- One of the two upper side members of a layer gripper's frame. Posts hang from it, and cross beams hold it up.
- Datum: the middle of its length.
- Four cross beams, 40 mm wide and 120 high, butt against its inner face at ±125 and ±700 mm. Each has three threaded M8 cores, 40 mm apart in height.
- Two posts, 80 mm along the beam and 40 across, butt against its underside at ±560 mm. Each has two M8 cores, 40 mm apart along the beam.
- Each post pulls down with 1.2 kN, and twice that in hard braking. The inner cross beams carry it.
- Sensors and plates will be added along it later.
- 600 a year.

Later additions anywhere along the length call for T-slots, so the beam is sawn from 40-series profile of 6063. It needs no tooling and no paint.

The 40 × 120 section matches the cross beams, so all three of their cores can be used at each joint. A post at 560 mm hangs 435 mm outside the nearest inner cross beam: 2.4 kN × 0.435 = 1.04 kN m. Counting the profile at only a third of a solid bar's 96,000 mm³ gives 33 MPa.

The length of 1,440 mm ends flush with the outer cross beams. Twelve 9 mm holes go through the width, three for each cross beam, and four through the depth, two for each post. At the outer cross beams they take long screws. At the inner ones and the posts they let a key reach the fasteners in the slot. The pattern is symmetrical, so one beam fits either side.

The part in FreeCAD (millimetres):

```python
"""Side beam. Its length lies along z, centred on the origin, and its height along y."""

import FreeCAD as App
import Part
from FreeCAD import Vector

TAP_DRILL = {8: 6.8}
CLEARANCE = {8: 9}


def polygon(points):
    """A closed wire from corners (u, v)."""
    corners = [Vector(u, v, 0) for u, v in points]
    return Part.makePolygon([*corners, corners[0]])


def disc(d, at=(0, 0)):
    return Part.Wire(Part.makeCircle(d / 2, Vector(*at, 0)))


CELL, SLOT_LIP = 40, 4.3  # 40-series profile, slot 8
CORNER = 4
FRAME_Y = 720
POST_Y = 560
SPINE_Y = 125
BEAM_YS = (CELL / 2 - FRAME_Y, -SPINE_Y, SPINE_Y, FRAME_Y - CELL / 2)
POST_CORES = [(0, way * POST_Y + k * CELL / 2) for way in (-1, 1) for k in (-1, 1)]


def profile_outline(cells):
    """The corners of a T-slot profile, CELL wide and so many cells high; and those of its voids."""
    slot = [(-4.1, 0), (-4.1, SLOT_LIP), (-10, SLOT_LIP), (-10, 7), (-5, 12.3), (5, 12.3), (10, 7), (10, SLOT_LIP), (4.1, SLOT_LIP), (4.1, 0)]
    w, h, cores = CELL / 2, CELL * cells / 2, profile_cores(cells)
    half = [(w, -h), *((w - d, v + s) for _, v in cores for s, d in slot), (w, h), *((-s, h - d) for s, d in slot)]
    void = [(17, -7.5), (17, 7.5), (13, 7.5), (5, 13), (-5, 13), (-13, 7.5)]
    return half + [(-u, -v) for u, v in half], [[(way * u, v + CELL / 2 + way * s) for way in (1, -1) for u, s in void] for _, v in cores[:-1]]


def profile_cores(cells):
    return [(0, CELL * (k - (cells - 1) / 2)) for k in range(cells)]


def profile_section(cells):
    outline, voids = profile_outline(cells)
    wires = [polygon(outline), *map(polygon, voids), *(disc(TAP_DRILL[8], p) for p in profile_cores(cells))]
    return Part.makeFace(wires, "Part::FaceMakerBullseye")


width, height = CELL, 3 * CELL
length = 2 * FRAME_Y

outline = profile_section(3)
outline.translate(Vector(0, 0, -length / 2))
piece = outline.extrude(Vector(0, 0, length))

# Rounded outer corners, along the whole length
corners = [
    e for e in piece.Edges
    if abs(abs(e.CenterOfMass.x) - width / 2) < 1e-3 and abs(abs(e.CenterOfMass.y) - height / 2) < 1e-3
]
piece = piece.makeFillet(CORNER, corners)

# Clearance holes, right through the width and the height
r = CLEARANCE[8] / 2
SIDE_BEAM_CUTS = [
    *(Part.makeCylinder(r, width, Vector(-width / 2, v, z), Vector(1, 0, 0)) for z in BEAM_YS for _, v in profile_cores(3)),
    *(Part.makeCylinder(r, height, Vector(x, -height / 2, z), Vector(0, 1, 0)) for x, z in POST_CORES),
]

result = piece.cut(SIDE_BEAM_CUTS)
Part.show(result)
```
